This is the fixed part of a small outrunner motor. It joins the stator and the shaft's bearings to a drone's arm. Heights are from the arm's surface, in mm.

- Mounting: four M3 screws on a 19 circle come up from below and reach 5 high.
- Bearings: two 685 (5 x 11 x 5), at heights 3 to 8 and 12 to 17. Their outer rings are pressed in.
- Stator: bore 14, bonded on, from height 8 to 15. Its windings hang down to 6 outside a radius of 8.5.
- Three leads, sleeved together 8.1 wide and 3 thick, come down between radii 10.5 and 13.5, midway between two screws.
- The propeller pulls the shaft up with 18 N through the lower bearing. The stator reacts up to 0.3 N m.
- The shaft turns at 17,000 rpm, so both bearings must be in line.
- 12,000 a year.

Bearing alignment decides the process. The tube and both seats are turned in one chucking from 6061-T6, and the foot is milled afterwards.

The seats are 10.988 mm for a press fit. Between them a 9.6 mm bore leaves a step that spaces the bearings. The propeller's pull presses the lower outer ring up against this step, so lift does not depend on the press fit.

The tube is 13.96 mm outside, a bonding fit in the stator, with a wall of 1.5 mm. A 16 mm shoulder sets the stator's height. The bond is 7 mm long and sees about 0.14 MPa at 0.3 N m.

The foot is 27 mm across and 5.5 mm high, 0.5 mm below the windings, and takes the full 5 mm of screw. Four scallops of 7 mm radius cut it to a cross. They save weight, and any one of them passes the leads. Between thread and bearing seat 2.5 mm of metal remains.

The part in build123d (millimetres):

```python
"""Motor base."""

import math
from build123d import *

four = lambda *places: [(s * x, t * y) for x, y in places for s, t in ((1, -1), (-1, -1), (-1, 1), (1, 1))]
BASE_D, BASE_H, SCALLOP_R, SCALLOP_AT = 27, 5.5, 7, 16
LUG_NOTCH_D, LUG_NOTCH_AT = 3.2, 14.3
BOLT_CIRCLE = 19  # four M3 on a 19 circle
TUBE_D, TUBE_TOP, SHOULDER_D, STEP_D = 13.96, 17, 16, 9.6
BEARING_D = 11
BEARING_W = 5
BEARING_Z = (3, 12)
BEARING_SEAT = BEARING_D - 0.012  # N7
STATOR_Z = (8, 15)
sin, cos, tan = (lambda a, f=f: f(math.radians(a)) for f in (math.sin, math.cos, math.tan))
BOLTS = four((BOLT_CIRCLE / 2 * cos(45), BOLT_CIRCLE / 2 * sin(45)))


def rounded(corners):
    """A face through corners (x, y) or (x, y, radius)."""
    face = Face(Wire.make_polygon([(c[0], c[1], 0) for c in corners]))
    face = face if face.normal_at().Z > 0 else -face
    for x, y, radius in (c for c in corners if len(c) > 2):
        face = face.fillet_2d(radius, [face.vertices().sort_by_distance((x, y, 0))[0]])
    return face


def turned(profile):
    """A solid of revolution about Z from (radius, z) corners."""
    with BuildPart() as part:
        with BuildSketch(Plane.XZ):
            add(rounded(profile))
        revolve(axis=Axis.Z)
    return part.part


seat, step = BEARING_SEAT / 2, STEP_D / 2
with BuildPart() as base:
    add(turned([(seat + 0.3, 0), (BASE_D / 2, 0), (BASE_D / 2, BASE_H - 0.5), (BASE_D / 2 - 0.5, BASE_H), (SHOULDER_D / 2, BASE_H), (SHOULDER_D / 2, STATOR_Z[0]),
                (TUBE_D / 2, STATOR_Z[0]), (TUBE_D / 2, TUBE_TOP - 0.3), (TUBE_D / 2 - 0.3, TUBE_TOP), (seat + 0.3, TUBE_TOP), (seat, TUBE_TOP - 0.3),
                (seat, BEARING_Z[1]), (step, BEARING_Z[1]), (step, BEARING_Z[0] + BEARING_W), (seat, BEARING_Z[0] + BEARING_W), (seat, 0.3)]))
    with BuildSketch():
        with PolarLocations(SCALLOP_AT, 4):
            Circle(SCALLOP_R)
        with PolarLocations(LUG_NOTCH_AT, 4, start_angle=45):
            Circle(LUG_NOTCH_D / 2)
        with Locations(*BOLTS):
            Circle(1.5)  # M3
    extrude(amount=BASE_H, mode=Mode.SUBTRACT)

result = base.part
```
